A robot's spray mast stands on the middle of a cross beam, and this part ties the beam's left end to a flat platform. Lengthwise from the mast's axis and outward from the beam's end, the beam is 40 mm square stainless tube, resting on the platform and centred under the mast; two M10 bolts go down through the platform at 145 and 5 mm behind the axis, both 25 mm out. The platform ends 50 mm out, 55 mm ahead and 175 mm behind, and a pump box stands 219 mm behind. A 100 N pull at the mast's top can lift either bolt's place with 550 N; sprayed chemicals run down over everything, and 30 are made a year.

The bolts lie outside and mostly behind the beam, so the part must reach back as well as out. I fold an angle from 3 mm 304, which welds to the stainless beam and needs no coating where spray runs down. It is 198 mm long, from 173 mm behind the mast's axis to 25 mm ahead.

The upright leg is 42 mm high and covers the beam's end for welding. It works as a lever to the rear bolt: 550 N at 125 mm from the beam gives 69 N·m, or 78 MPa in that leg alone. Toward the rear it tapers from 42 to 18 mm, as the moment falls; 18 mm is still enough for the bending die.

The flat leg is 42 mm wide. Between bolt and fold it sees about 12 N·m, some 135 MPa if 60 mm of it work. The holes are 12 mm, to allow for welding shrinkage.

The model, in CadQuery:

```python
"""Left mast foot."""

import cadquery as cq

CLEAR = {3: 3.4, 4: 4.5, 5: 5.5, 6: 6.6, 8: 9, 10: 11}
PLAY = 1  # added to the clearance holes, for welding shrinkage
STRIP_T = 3
FOOT_TOE = 18
MAST_X = 990
MAST_BEAM_L = 390
MAST_FOOT_XS, MAST_FOOT_W, MAST_FOOT_H, MAST_BOLT_XS, MAST_BOLT_Y = (817, 905, 1015), 42, 42, (845, 985), 220

heel, knee, toe = (x - MAST_X for x in MAST_FOOT_XS)
middle = (heel + toe) / 2

foot = (
    cq.Workplane("YZ", origin=(heel, 0, 0))
    .polyline([
        (0, MAST_FOOT_H),
        (0, 0),
        (MAST_FOOT_W, 0),
        (MAST_FOOT_W, STRIP_T),
        (STRIP_T, STRIP_T),
        (STRIP_T, MAST_FOOT_H),
    ])
    .close()
    .extrude(toe - heel)
    .edges(cq.selectors.NearestToPointSelector((middle, 0, 0)))
    .fillet(2 * STRIP_T)
    .edges(cq.selectors.NearestToPointSelector((middle, STRIP_T, STRIP_T)))
    .fillet(STRIP_T)
)

# the low end stays 18 high for the die
slope = (
    cq.Workplane("XZ")
    .polyline([(heel, FOOT_TOE), (knee, MAST_FOOT_H), (heel, MAST_FOOT_H)])
    .close()
    .extrude(-STRIP_T)
)

bolts = (
    cq.Workplane("XY")
    .pushPoints([(x - MAST_X, MAST_BOLT_Y - MAST_BEAM_L / 2) for x in MAST_BOLT_XS])
    .circle((CLEAR[10] + PLAY) / 2)
    .extrude(STRIP_T)
)

result = foot.cut(slope).cut(bolts)
```
